- Keeps the winding off the iron in one slot of a servo motor's stator.
- Slot, with radii measured from the motor's axis: 14.9 to 24.4 mm, 3.8 mm wide at the inner end and 8.9 mm at the outer, corners of 0.6 mm. A 1.8 mm mouth opens toward the axis and must stay clear for the winding needle.
- The stack is 29.5 mm long. At each end lies a moulded insulator 1.2 mm thick with the same slot through it.
- 60 turns of 0.45 mm wire go round each tooth, so every tenth of a millimetre counts.
- The winding is fed from a 325 V link and runs hot. Resin fills the slot later.
- Twelve slots a motor, 240,000 liners a year, pushed in by hand from one end.

Wire space and insulation compete here, so the liner is a film rather than a moulded part: 0.25 mm of class F polyester laminate, folded to the slot's shape. Plain polyester film is good for about 130 °C only; the laminate stands 155 °C, as does the class F resin round it. A moulded wall this thin and 32 mm long would be hard to fill.

The film covers both teeth, the yoke side and the two shoes, and stops at the 1.8 mm mouth so that the needle can pass. I leave 0.1 mm of play to the iron, enough to slide it in by hand. The liner takes 0.35 mm from each side of the slot in all.

Its length is 31.9 mm. It runs 1.2 mm past the iron at each end, through the end insulators, so no bare edge of the stack faces the wire at the joint. The blank is a plain rectangle, cut with a steel-rule die and folded hot over a mandrel, which suits 240,000 a year with little tooling.

The part in CadQuery (millimetres):

```python
"""Slot liner. Film along both teeth, the yoke and the shoes; it runs on through the end insulators."""

import math
import cadquery as cq

TEETH, SHEETS, SHEET_T = 12, 82, 0.35
SHEET_PITCH = 0.36  # with the coating; the die counts the sheets to the stack's height within 0.2
STACK_L = (SHEETS - 1) * SHEET_PITCH + SHEET_T
STATOR_BORE = 28
TOOTH_W, SLOT_TOP, SLOT_BOTTOM, SLOT_MOUTH, SLOT_R = 4, 14.9, 24.4, 1.8, 0.6
FILM_T, LINER_PLAY = 0.25, 0.1  # the slot liners
LINING = LINER_PLAY + FILM_T
END_T = 1.2
LINER_L = STACK_L + 2 * END_T


def half_wedge(r, wall):
    """Half the width of one tooth's pitch at r, less a wall along its side."""
    return r * math.tan(math.pi / TEETH) - wall / math.cos(math.pi / TEETH)


def slot_corners(inset=0):
    top, bottom = SLOT_TOP + inset, SLOT_BOTTOM - inset
    return [(u, s * half_wedge(u, TOOTH_W / 2 + inset)) for u, s in ((top, -1), (bottom, -1), (bottom, 1), (top, 1))]


MOUTH_FROM = STATOR_BORE / 2 - 1


def slot(inset=0):
    """One slot along +x; with an inset, a face of its liner."""
    return (
        cq.Workplane("XY")
        .polyline(slot_corners(inset))
        .close()
        .extrude(LINER_L)
        .edges("|Z")
        .fillet(SLOT_R - inset)
    )


mouth = (
    cq.Workplane("XY")
    .box(SLOT_TOP + 1 - MOUTH_FROM, SLOT_MOUTH, LINER_L, centered=(False, True, False))
    .translate((MOUTH_FROM, 0, 0))
)

result = slot(LINER_PLAY).cut(slot(LINING)).cut(mouth)
```
